Job: carry the two jaws of an ROV's gripper on the end of its tube and guide the sliding head that moves them. Datum: centre of the tube's end face, z forward, y up.

- End face: 47 mm across, with M4 threads at x = ±16 mm. An 8 mm push rod comes out of the middle.
- Jaw pivots: 4 mm pins along x, at z = 15, y = +28 and -28.
- The upper jaw is one 5 mm plate in the centre plane. The lower jaw is two 5 mm plates with 6 mm between them.
- Sliding head: 16 mm wide, 38.8 mm high. It moves along z and must not tip. A rubber ring behind it comes back to z = 5.2 when the jaws close.
- Each pivot takes 365 N towards the tube while gripping, and up to 550 N away from it when stuck jaws are forced open.
- Sea water, sand, knocks.
- Quantity: 60 a year.

One piece has to hold both pivots in line and guide the head, so I mill it from solid 6061 and ream both pivots in one jig. Hard anodising protects it from sand and salt.

The foot is a disc of 46 mm with a 16 mm wide tab above and below for the ears. It is 5 mm thick, which just leaves the rubber ring free. It has an 8.5 mm hole for the rod and two for the M4 screws.

Two ears stand forward to z = 21. The upper one is a fork with a 5.4 mm slot for the single plate. The lower one is a tongue of 5.6 mm that fits between the two plates. Both leave 0.2 mm of play on each side. Their inner faces are 39 mm apart, so they guide the head with 0.1 mm above and below.

Forcing stuck jaws open is the worst case. The ears then pull against the two screws, and the foot bends across its middle with 550 x 28 = 15,400 N mm over 119 mm³, or 130 MPa, about half of what 6061 bears. The ears' outer corners are rounded to 5 mm.

CAD program (CadQuery, mm):

```python
"""Jaw yoke. The origin is the brief's datum, but turned half round about x: here -z is forward and -y is up."""

import cadquery as cq

CLEAR = {2: 2.2, 3: 3.4, 4: 4.5, 5: 5.5, 6: 6.6}  # clearance holes

YOKE_BOLT = 16
PIVOT_Z = -15
PIVOT_H = 28
JAW_PIN = 4
JAW_T = 5
JAW_GAP = 6
HEAD_W = 16
JAW_PLAY = 0.2
JAW_DISC_T = 5
EAR_H = (19.5, 33.5)
EAR_R = 5
CROSS_FRONT = -21


def jaw_yoke_ears():
    middle, high = sum(EAR_H) / 2, EAR_H[1] - EAR_H[0]
    length = CROSS_FRONT + JAW_DISC_T
    plane = cq.Workplane("XY", origin=(0, 0, -JAW_DISC_T))
    # fork for the upper jaw
    fork = plane.center(0, -middle).rect(HEAD_W, high).extrude(length)
    slot = plane.center(0, -middle).rect(JAW_T + 2 * JAW_PLAY, high + 2).extrude(length)
    # tongue between the lower plates
    tongue = plane.center(0, middle).rect(JAW_GAP - 2 * JAW_PLAY, high).extrude(length)
    return fork.cut(slot), tongue


foot = (
    cq.Workplane("XY")
    .circle(23)
    .extrude(-JAW_DISC_T)
    .union(cq.Workplane("XY").rect(HEAD_W, 2 * EAR_H[1]).extrude(-JAW_DISC_T))
    .edges("|Z")
    .filter(lambda e: abs(e.Center().x) < HEAD_W / 2 + 1 and abs(e.Center().y) < 23)
    .fillet(4.5)
)

fork, tongue = jaw_yoke_ears()
yoke = foot.union(fork).union(tongue)
yoke = yoke.faces("<Z").edges("|X").edges("<Y or >Y").fillet(EAR_R)

yoke = (
    yoke.copyWorkplane(cq.Workplane("XY"))
    .pushPoints([(0, 0)])
    .hole(8.5)
    .copyWorkplane(cq.Workplane("XY"))
    .pushPoints([(s * YOKE_BOLT, 0) for s in (-1, 1)])
    .hole(CLEAR[4])
    .copyWorkplane(cq.Workplane("YZ", origin=(HEAD_W / 2, 0, 0)))
    .pushPoints([(s * PIVOT_H, PIVOT_Z) for s in (-1, 1)])
    .hole(JAW_PIN + 0.03)
)

result = yoke
```
